Each front rotor of our drone has a speed controller in its nacelle, and the controller needs a seat that also helps to cool it. It passes 33 A for long spells and 45 A at peak.

The controller is 34 mm wide, 60 long and 18 high, and weighs 95 g. It has two M3 threads in its underside, on the centre line and 48 mm apart. It stands lengthwise between two plywood ribs, 4 mm thick, whose inner faces are 56 mm apart. The ribs can be slotted and glued. Nothing may stand out beyond their outer faces. Cooling air flows along the nacelle, above and below the seat. There are two in each aircraft, so 120 a year.

A bare, flat aluminium sheet is seat and heat spreader in one. I take 2 mm of 5052, cut by laser and tumbled, with no bends.

The plate is 55.8 mm wide, which fills the space between the ribs with 0.1 mm for glue on each side, and 66 mm long, 3 mm past the controller at both ends. Air washes the whole underside and the strips beside the case. How warm the controller gets in a long hover is still to be tested.

Two pairs of tabs, each 12 mm long, go through slots in the ribs, so the load doesn't hang on glue alone. Across the tabs the plate measures 63 mm, and each ends 0.5 mm short of the rib's outer face. Two 3.4 mm holes, 48 mm apart, take the controller's screws from below.

The part in CadQuery (millimetres):

```python
"""Cooling plate."""

import cadquery as cq

BOND = 0.1  # glue line round tubes, frames and ribs
SEAM_GAP = 0.5
CLEAR = {2: 2.4, 3: 3.4, 4: 4.5, 5: 5.5}  # ISO 273 clearance holes
RIB_T = 4
PLATE_X = 32
ESC = (34, 60, 18)
ESC_Y = 142
ESC_HOLES = 48
COOLER_T = 2
COOLER_TABS = (124, 160)
COOLER_TAB = 12

tabs = (
    cq.Workplane("XY")
    .pushPoints([(0, y - ESC_Y) for y in COOLER_TABS])
    .rect(2 * (PLATE_X - SEAM_GAP), COOLER_TAB)
    .extrude(COOLER_T)
)

plate = (
    cq.Workplane("XY")
    .rect(2 * (PLATE_X - RIB_T - BOND), ESC[1] + 6)
    .extrude(COOLER_T)
    .edges("|Z")
    .fillet(2)
    .union(tabs)
    .faces(">Z")
    .workplane(origin=(0, 0, 0))
    .rarray(1, ESC_HOLES, 1, 2)
    .hole(CLEAR[3])
)

result = plate
```
